Four servos must sit round the centreline of a tail and come out as one unit. Zero is the front face's centre; measure aft and off the axis.

Each servo is turned 90° from the last. Its case is 40.4 x 20 mm, centred 35.1 mm aft and 20 mm to the side. The ears' undersides are 19.2 mm off axis; the case reaches 26.7 mm below them. The ears span 54.5 mm, with 4.4 mm screw holes 49.5 mm apart lengthwise and 10 mm across. The output, 25 mm aft, must hold a gear centre within 0.15 mm; tooth force is 85 N. Leads leave the front end, 3.5 mm past the axis.

A plate lies on the front face, located by 3 mm dowels at (13, 13) and (−13, −13), with 16 mm grommets, 1.5 mm proud, where the leads pass. Motor leads run down the middle. Stay within 39 mm radius and 68 mm length. Dry air. 40 a year.

One block holds all four seats, so gear centres depend on machining, and on assembly only by the play of a case in its seat. Acetal mills easily, is light, insulates, and takes thread-forming screws.

The block is 60 mm square and 63 mm long, enough to carry both ears of each servo. Front face and dowel holes are the datum for every seat. Pockets of 40.56 mm leave 0.08 mm at each end of a case. Between them only a 20 mm square spine remains, and each case lies against it. The ears have 0.3 mm of room there, and their pilot holes are 0.4 mm off centre, towards the spine. A 3.5 mm screw has 0.45 mm of play in an ear's hole, so it doesn't draw the case in, but lets it stand off by 0.05 mm at most. Press each case against the spine while its screws are tightened.

Servos slide in from the side, so each lead gets a 5 mm slot through the front end, with a shallow 17 mm recess for its grommet. A 15 mm bore passes the motor's leads. Four 2.7 mm pilot holes in the front take the plate's screws. The cut-away corners bring the block within 36 mm radius.

The model, in CadQuery:

```python
"""Servo core."""

import cadquery as cq

QUARTERS = (0, 90, 180, 270)
SHELF_Y = 1945
PIN_HOLE = 2.98
FIN_Y = 1985
SERVO_X, SERVO_Y, SERVO_Z = 20, FIN_Y - 15, 19.2  # the output stands 25 mm from the shaft of the gear that it drives, which points at the axis at FIN_Y and ends 32 mm off it
SERVO_L = 40.4
SERVO_W = 20
SERVO_DOWN = 26.7
SERVO_AXIS = 10.1
SERVO_MID = SERVO_AXIS - SERVO_L / 2
SERVO_HOLES = [(SERVO_MID + x, y) for x in (-24.75, 24.75) for y in (-5, 5)]
SERVO_SCREWS = [(x, y - 0.4) for x, y in SERVO_HOLES]  # off centre in the ears, so that they keep the case against the core's spine
SERVO_LEAD_Z, LEAD_SLOT_X = SERVO_Z - SERVO_DOWN + 4, SERVO_X - 2
CORE_BORE = 15
CORE_SCREW = (13, 6.5)
GROMMET_ROOM = (17, 2)
CORE_HALF, CORE_SPINE, CORE_L, CORE_DOWELS, LEAD_SLOT = SERVO_X + SERVO_W / 2, SERVO_X - SERVO_W / 2, 63, ((13, 13), (-13, -13)), 5
CORE_POCKET = [SERVO_Y - SHELF_Y - SERVO_MID + s * (SERVO_L / 2 + 0.08) for s in (-1, 1)]
CORE_REBATE, CORE_PILOT, SERVO_PILOT_L, CORE_PILOT_L, CORE_DOWEL_L = CORE_SPINE - 0.3, 2.7, 8.5, 11, 6

SERVO_PLACE = cq.Plane(origin=(SERVO_X, SERVO_Y - SHELF_Y, SERVO_Z), xDir=(0, -1, 0), normal=(0, 0, 1))


def bore(place, points, d, depth):
    return cq.Workplane(place).pushPoints(points).circle(d / 2).extrude(-depth)


front = cq.Plane.named("XZ")

# seats of the ears
ears = cq.Workplane("XY").box(CORE_HALF, CORE_L, CORE_HALF, centered=False).translate((CORE_REBATE, 0, SERVO_Z))
# seats of the cases
cases = (
    cq.Workplane("XY")
    .box(2 * CORE_HALF, CORE_POCKET[1] - CORE_POCKET[0], CORE_HALF, centered=False)
    .translate((-CORE_HALF, CORE_POCKET[0], CORE_SPINE))
)
# each servo slides in from the side, its lead along this slot
lead = (
    cq.Workplane("XZ")
    .center(CORE_HALF, SERVO_LEAD_Z)
    .slot2D(2 * (CORE_HALF - LEAD_SLOT_X) + LEAD_SLOT, LEAD_SLOT)
    .extrude(-CORE_POCKET[0])
)
grommet = bore(front, [(SERVO_X, SERVO_LEAD_Z)], *GROMMET_ROOM)
servo_pilots = bore(SERVO_PLACE, SERVO_SCREWS, CORE_PILOT, SERVO_PILOT_L)
core_pilot = bore(front, [CORE_SCREW], CORE_PILOT, CORE_PILOT_L)

core = cq.Workplane("XY").box(2 * CORE_HALF, CORE_L, 2 * CORE_HALF, centered=(True, False, True))
for tool in (ears, cases, lead, grommet, servo_pilots, core_pilot):
    for a in QUARTERS:
        core = core.cut(tool.rotate((0, 0, 0), (0, 1, 0), a))
core = core.cut(bore(front, [(0, 0)], CORE_BORE, CORE_L))
core = core.cut(bore(front, CORE_DOWELS, PIN_HOLE, CORE_DOWEL_L))

result = core
```
